A toy turtle stands on four level legs, each held by magnetism to a flat 60 x 26 mm block face. Design the leg from its seat up to its round foot.

Datum: middle of the seat, z along the leg.
- Foot: a hollow half ball, 28 mm across, centred at z = 27.5, its rim 0.1 higher. Inside the rim is a recess 26.15 across, ending in a ledge at z = 29 with an inner diameter of 23.8.
- Magnet: an 8 mm ball behind the seat, free to turn, its pole within 1 mm of the outside. At 0.8 mm the seat pulls with 6.8 N.
- Liner: a 7 mm lace tube crossing the axis at z = 19.7 and dipping 17 degrees toward +x. Its blade, 1.6 thick, stops the ball at z = 9.2. Two tabs at y = -5.2 and +5.2 reach 1.6 and 4.1 below that.
- The foot carries up to 0.7 N across the leg at z = 27.5. Expect 110 N presses, 850 mm drops and washing.
- Yearly need: 20,000.

The seat's width decides whether the leg stays on. The foot prises with 0.7 N × 27.5 mm = 19 N mm. A seat of 18 mm with a 1 mm edge radius resists with 6.8 N × 8 mm = 54 N mm, nearly three times as much, and still fits the block face.

From there the leg widens as a straight cone to the foot's 28 mm. The cone also lets the ABS moulding leave its core, and two side cores form the lace mouths. The wall is 2 mm at the top and 1.7 at the root.

At the top a step 25.85 mm across enters the foot's recess with 0.15 mm play, and its end is the land for the weld.

The ball stands in a boss 10.6 mm across, with a round-bottomed pocket of 8.4 mm and 0.8 mm of plastic under the pole. Two slots in the boss, 1.9 mm wide and of unequal depth, take the liner's tabs, so it seats one way round only.

CAD program (FreeCAD, mm):

```python
"""Leg shank."""

import FreeCAD as App
import Part
from FreeCAD import Vector
from math import radians, sin, tan

SIDE = 30.0                                   # edge of the hexagon that two blocks make
DEPTH = SIDE * sin(radians(60))               # a block's long face to its short face
BORE = 4.8                                    # stringing bore
DRAFT = 0.6                                   # degrees
WALL = 1.7                                    # blocks and seats: 21 MPa under a thumb's 110 N
LIMB_WALL = 2.0                               # at the top of the leg; thins to WALL at its root
INSIDE_R = 0.5
ROOT_R = 0.4
PLAY = 0.15
SPIGOT_H = 1.5
OVERRUN = 1.0                                 # how far a feature runs on into its neighbour
BALL = 8.0                                    # N52, in blocks and legs: two balls 9.6 apart pull with 6.8 N
SKIN = 0.8
BALL_PLAY = 0.4                               # lets a ball turn its poles to any neighbour
BOSS_WALL = 1.1
POCKET = BALL + BALL_PLAY
POCKET_IN = SKIN + POCKET / 2
BLADE_T, SLOT_LEAD = 1.6, 5                   # a liner's blade, and the flare of its slots in degrees
TAB_LENGTHS = (1.6, 4.1)
LEG_ROOT, LEG_BALL, LEG_CONE, LEG_EDGE_R = 18.0, 28.0, 27.5, 1.0
LEG_STEP, STEP_DRAFT = (LEG_BALL - LIMB_WALL - PLAY) / 2, 0.02  # radius of the step joint, and what it tapers by
LEG_BORE_Z = 19.7
LEG_BORE_SLANT = 17                           # leaves 1.9 of wall between the high mouth and the step under the foot
LEG_REACH = (10.2, 11.4)                      # axis to the inside of the wall at the low and the high mouth


def cross_bore(z, slant, y=0.0):
    """A bore across a module: z along the bore, dipping toward +x."""
    return App.Placement(Vector(0, y, z), App.Rotation(Vector(0, 1, 0), 90 + slant))


def cross_mouths(bore, reach):
    """Where the two mouths of a cross bore start, inside the wall."""
    direction = bore.Rotation.multVec(Vector(0, 0, 1))
    slope = direction.z / direction.x
    # Square to the module for their side cores
    return [App.Placement(bore.Base + Vector(way * (r - LIMB_WALL - OVERRUN), 0, way * r * slope),
                          App.Rotation(Vector(0, 1, 0), way * 90))
            for way, r in zip((1, -1), reach)]


LEG_BORE = cross_bore(LEG_BORE_Z, LEG_BORE_SLANT)
LEG_MOUTHS = cross_mouths(LEG_BORE, LEG_REACH)


def pocket(ball=BALL):
    """A round-bottomed, drafted hole for a ball: centred on the ball, open toward +z."""
    r = (ball + BALL_PLAY) / 2
    bottom = Part.makeSphere(r, Vector(0, 0, 0), Vector(0, 0, 1), -90, 0, 360)
    hole = Part.makeCone(r, r + DEPTH * tan(radians(DRAFT)), DEPTH)
    return hole.fuse(bottom).removeSplitter()


def boss_sizes(ball):
    """The radius of the boss round a ball behind a main face, and the height of what stops the ball."""
    return (ball + BALL_PLAY) / 2 + BOSS_WALL, SKIN + ball + BALL_PLAY


def rectangle(width, depth, centre):
    """A level rectangular wire round its centre."""
    x, y = width / 2, depth / 2
    corners = [centre + Vector(*p) for p in ((-x, -y, 0), (x, -y, 0), (x, y, 0), (-x, y, 0))]
    return Part.makePolygon(corners + corners[:1])


def seat_boss(ball, tabs=()):
    """The boss of a ball behind a main face, with a slot for each tab of a liner."""
    r, stop = boss_sizes(ball)
    height = stop - PLAY - SKIN
    boss = Part.makeCone(r + height * tan(radians(DRAFT)), r, height, Vector(0, 0, SKIN))
    foot = Part.makeCylinder(r + OVERRUN, WALL - SKIN, Vector(0, 0, SKIN))
    boss = boss.fuse(foot).removeSplitter()
    root = min((e for e in boss.Edges if abs(e.CenterOfMass.z - WALL) < PLAY), key=lambda e: e.Length)
    boss = boss.makeFillet(ROOT_R, [root])
    for side, length in zip((-1, 1), tabs):
        width, depth = BLADE_T + 2 * PLAY, 4 * BOSS_WALL
        lead = 2 * length * tan(radians(SLOT_LEAD))
        slot = Part.makeLoft([rectangle(width, depth, Vector(0, side * r, stop - length)),
                              rectangle(width + lead, depth + lead, Vector(0, side * r, stop))], True, True)
        boss = boss.cut(slot)
    return boss


def mouth(start, diameter=BORE - PLAY, draft=DRAFT):
    """A hole that is drafted for its core, such as one end of a stringing bore: from that plane outward."""
    length = 2 * SIDE
    hole = Part.makeCone(diameter / 2, diameter / 2 + length * tan(radians(draft)), length)
    hole.Placement = start
    return hole


def leg_room(play=0.0):
    flare = (LEG_BALL - LEG_ROOT) / 2 / LEG_CONE
    r = LEG_BALL / 2 - LIMB_WALL - play
    room = Part.makeCone(LEG_ROOT / 2 + flare * WALL - WALL - play, r, LEG_CONE - WALL, Vector(0, 0, WALL))
    room = room.makeFillet(INSIDE_R, [e for e in room.Edges if e.BoundBox.ZMax < WALL + 0.01])
    step = Part.makeCone(r, r + STEP_DRAFT, SPIGOT_H, Vector(0, 0, LEG_CONE))
    return room.fuse(step).removeSplitter()


shank = Part.makeCone(LEG_ROOT / 2, LEG_BALL / 2, LEG_CONE)
shank = shank.makeFillet(LEG_EDGE_R, [e for e in shank.Edges if e.BoundBox.ZMax < 0.01])
spigot = Part.makeCone(LEG_STEP, LEG_STEP - STEP_DRAFT, SPIGOT_H, Vector(0, 0, LEG_CONE))
shank = shank.fuse(spigot).removeSplitter()
shank = shank.cut(leg_room())
shank = shank.fuse(seat_boss(BALL, TAB_LENGTHS)).removeSplitter()
shank = shank.cut(pocket().translated(Vector(0, 0, POCKET_IN)))
for start in LEG_MOUTHS:
    shank = shank.cut(mouth(start))

result = shank.removeSplitter()
Part.show(result)
```
